On top of a ring magnet, 41 mm outside and 8 mm bore, with its edges chamfered 0.3 mm, a voice coil motor needs a part that turns 1.4 mWb of flux outward into the gap, and that also holds the rubber washer on which the moving coil lands. Taking the magnet's top face as datum, the washer is 20 mm outside, 8 mm bore and 2 mm thick, and its upper face must lie at 7 mm; the coil assembly, 42 mm in bore, slides past outside with 0.5 mm of clearance. A landing presses on the washer with up to 2.4 kN, air must escape down the centre through a 6 mm passage, and the yearly need is 800.

The part must carry flux and take a blow, so it is solid S235 steel, turned and nickel plated. Its diameter matches the magnet's 41 mm, which keeps the 0.5 mm clearance to the coil.

It is 5.5 mm thick. If all the flux left by the rim, the density there would be 1.4 mWb / (π × 41 × 5.5 mm) = 2.0 T, about as much as this steel carries. The washer sits in a recess 20.5 mm across and 0.5 mm deep, so its top comes to 5.5 − 0.5 + 2 = 7 mm. The recess also stops it creeping sideways under the 2.4 kN.

A spigot of 7.8 mm diameter, 1.5 mm long, locates the plate in the magnet's bore with 0.2 mm of play for adhesive. Its 0.4 mm root radius clears the magnet's edge only because that edge is chamfered, and only just: with the spigot centred, 0.1 mm of play a side and 0.3 mm of chamfer make 0.4 mm. Spigot, bond face and rim come from one chucking, so the rim runs true to the spigot. A 6 mm hole lets the air through.

The model, in build123d:

```python
"""Pole plate. Turns the flux outward across the gap; its spigot locates it on the magnet, and its top seats the bumper."""

from build123d import *

CENTRE_D, CENTRE_CHAMFER = 6, 0.5
EDGE = 0.3  # usual edge break and lead-in
CORNER_R = 0.4  # turned inside corners
GLUE_PLAY = 0.2  # on the diameter of a bonded pilot; 0.1 is left at the limits of magnet, turning and nickel
MAGNET_D = 41
MAGNET_BORE = 8
POLE_H, SPIGOT_H = 5.5, 1.5
SPIGOT_D = MAGNET_BORE - GLUE_PLAY
BUMPER_SEAT_D, BUMPER_SUNK = 20.5, 0.5  # its seat in the pole plate
ON_BASE = (Align.CENTER, Align.CENTER, Align.MIN)


def circles(part, d, z):
    """The round edges of diameter d at height z."""
    return [e for e in part.edges().filter_by(GeomType.CIRCLE) if abs(2 * e.radius - d) < 1e-4 and abs(e.arc_center.Z - z) < 1e-4]


with BuildPart() as pole:
    Cylinder(MAGNET_D / 2, POLE_H, align=ON_BASE)
    with BuildSketch():
        Circle(SPIGOT_D / 2)
    extrude(amount=-SPIGOT_H)
    with Locations((0, 0, POLE_H)):
        CounterBoreHole(CENTRE_D / 2, BUMPER_SEAT_D / 2, BUMPER_SUNK)
    chamfer(circles(pole, MAGNET_D, 0) + circles(pole, SPIGOT_D, -SPIGOT_H) + circles(pole, BUMPER_SEAT_D, POLE_H), EDGE)
    chamfer(circles(pole, MAGNET_D, POLE_H) + circles(pole, CENTRE_D, POLE_H - BUMPER_SUNK), CENTRE_CHAMFER)
    fillet(circles(pole, SPIGOT_D, 0), CORNER_R)

result = pole.part
```
